We need the lower of two decks that join the four arms of a spraying drone, 200 a year. Datum: body centre, y rearward, arms at 45°.

On top:
- Arm clamps, M3, at 120 and 172 mm along each arm, 21.5 mm to either side.
- Posts to the upper deck, M3, at (±160, ±82), (±54, ±193) and (±91, ±60). The decks' facing surfaces are 45 mm apart.
- Power board, M3, 51 mm out on both axes.

Underneath:
- Leg sockets, M3, at x ±117.6 and ±137.6, y ±53 and ±77.
- Hose distributor, M3, at (±12, 0).
- A body shell that lies flat against the deck. Inside it measures 342 × 430 mm, and 183 mm from the centre along each arm.

Passing through: a 6 mm hose 78 mm out on each arm, and oval grommets of 32 × 14 mm at (0, −33) and 44 × 18 mm at (0, 92).

Each arm brings 63 N m of lift.

The arms decide this part. With a 3 mm plate the two decks' mid-planes are 48 mm apart, so 63 N m becomes 1.3 kN in the plane of each. Four clamp screws share it at 330 N each. Their countersinks leave 1.3 mm of straight hole, so this is about 330 / (3 × 1.3) = 85 MPa of bearing, which woven G10 laminate, good for over 200 MPa, still carries well at two thirds of aluminium's weight. It is a flat part with no bends, so one routed outline and a set of 3.4 mm holes make it.

The outline stays about 2 mm inside the shell. The sixteen clamp holes are countersunk from below, because the shell lies flat under most of them and a raised head would hold it off. Radial slots of 44 × 12 mm let the hoses rise at a slant into the arms, and two ovals take the grommets. Four large windows, two of 70 × 50 mm and two of 40 × 76 mm, take out weight where nothing is screwed down. Their corners have 10 mm radii, which suit the cutter and spread the stress.

CAD program (CadQuery, mm):

```python
"""Lower plate."""

import math
import cadquery as cq

ARM_HEIGHT = 530
ARM_ANGLES = (45, 135, 225, 315)
PLATE, DECK = 3, 22.5  # the plates' inner faces lie DECK above and below the arms
CLAMP_STATIONS = (120, 172)
CLAMP_SCREW = 21.5
RIM_POSTS = ((160, 82), (54, 193))
INNER_POST = (91, 60)
HOSE_SLOT, RISER, BATTERY_SLOT = (78, 44, 12), (92, 44, 18), (33, 32, 14)  # distance from the centre, length, width
NOSE_WINDOW, SIDE_WINDOW = (165, 70, 50), (136, 40, 76)
HALF_WIDTH, CORNER, CHEEK, CHEEK_ANGLE, NOSE_SIDE, NOSE = 175, 187, 88, 28, 199, 219
SKID_X = 280
SKID_Z = 18
LEG_Y = 65
LEAN = 17.5
LEG_TOP = ARM_HEIGHT - DECK - PLATE
LEG_SPAN = (LEG_TOP - SKID_Z) / math.cos(math.radians(LEAN))
LEG_TOP_X = SKID_X - LEG_SPAN * math.sin(math.radians(LEAN))
SOCKET_SCREWS = [(x, y) for x in (-9, 11) for y in (-12, 12)]
POWER_POST = 51
DISTRIBUTOR_SCREW = 12


def polar(radius, angle):
    return radius * math.cos(math.radians(angle)), radius * math.sin(math.radians(angle))


def quad(x, y, about=0):
    """Four points, mirrored about x = 0 and y = about."""
    return [(sx * x, about + sy * y) for sx in (1, -1) for sy in (1, -1)]


def bolt_circle(diameter, count, start=0):
    return [polar(diameter / 2, start + 360 * k / count) for k in range(count)]


def on_arms(along, across=0):
    """The same point of each of the four arms, in plan."""
    return [polar(math.hypot(along, across), a + math.degrees(math.atan2(across, along))) for a in ARM_ANGLES]


CLAMP_HOLES = [p for r in CLAMP_STATIONS for s in (1, -1) for p in on_arms(r, s * CLAMP_SCREW)]
RIM_HOLES, INNER_HOLES = [p for post in RIM_POSTS for p in quad(*post)], quad(*INNER_POST)
LEG_HOLES = [p for x, y in SOCKET_SCREWS for p in quad(LEG_TOP_X + x, LEG_Y + y)]
POWER_HOLES = bolt_circle(2 * POWER_POST, 4)
DISTRIBUTOR_HOLES = bolt_circle(2 * DISTRIBUTOR_SCREW, 2)
PLAIN_HOLES = RIM_HOLES + INNER_HOLES + LEG_HOLES + POWER_HOLES + DISTRIBUTOR_HOLES


def body(inset, height):
    """The body in plan, drawn in by inset, as a plate."""
    x, corner, cheek = HALF_WIDTH - inset, (CORNER - inset) * math.sqrt(2), CHEEK - 0.6 * inset
    front = NOSE_SIDE - 0.9 * inset
    side = [(cheek - (front + cheek - corner) * math.tan(math.radians(CHEEK_ANGLE)), front), (cheek, corner - cheek), (x, corner - x)]
    side += [(a, -b) for a, b in side[::-1]]
    other_side = [(-a, b) for a, b in side[::-1]]
    return (
        cq.Workplane("XY")
        .polyline(side)
        .threePointArc((0, -(NOSE - inset)), other_side[0])
        .polyline(other_side)
        .threePointArc((0, NOSE - inset), side[0])
        .close()
        .extrude(height)
        .edges("|Z")
        .fillet(9)
    )


def windows(points, length, width):
    return cq.Workplane("XY").pushPoints(points).rect(length, width).extrude(PLATE).edges("|Z").fillet(10)


slots = (
    cq.Workplane("XY")
    .polarArray(HOSE_SLOT[0], ARM_ANGLES[0], 360, 4)
    .slot2D(*HOSE_SLOT[1:])
    .extrude(PLATE)
)
riser = cq.Workplane("XY").center(0, RISER[0]).slot2D(*RISER[1:]).extrude(PLATE)
battery_slot = cq.Workplane("XY").center(0, -BATTERY_SLOT[0]).slot2D(*BATTERY_SLOT[1:]).extrude(PLATE)

result = (
    body(6, PLATE)
    .cut(slots)
    .cut(riser)
    .cut(battery_slot)
    .cut(windows([(0, NOSE_WINDOW[0]), (0, -NOSE_WINDOW[0])], *NOSE_WINDOW[1:]))
    .cut(windows([(SIDE_WINDOW[0], 0), (-SIDE_WINDOW[0], 0)], *SIDE_WINDOW[1:]))
    .faces(">Z")
    .workplane(origin=(0, 0, 0))
    .pushPoints(PLAIN_HOLES)
    .hole(3.4)
    # seats for ISO 10642 heads, 2.24 d across, in the face that looks down
    .faces("<Z")
    .workplane(origin=(0, 0, 0))
    .pushPoints(CLAMP_HOLES)
    .cskHole(3.4, 2 * (1.12 * 3 + 0.05), 90)
)
```
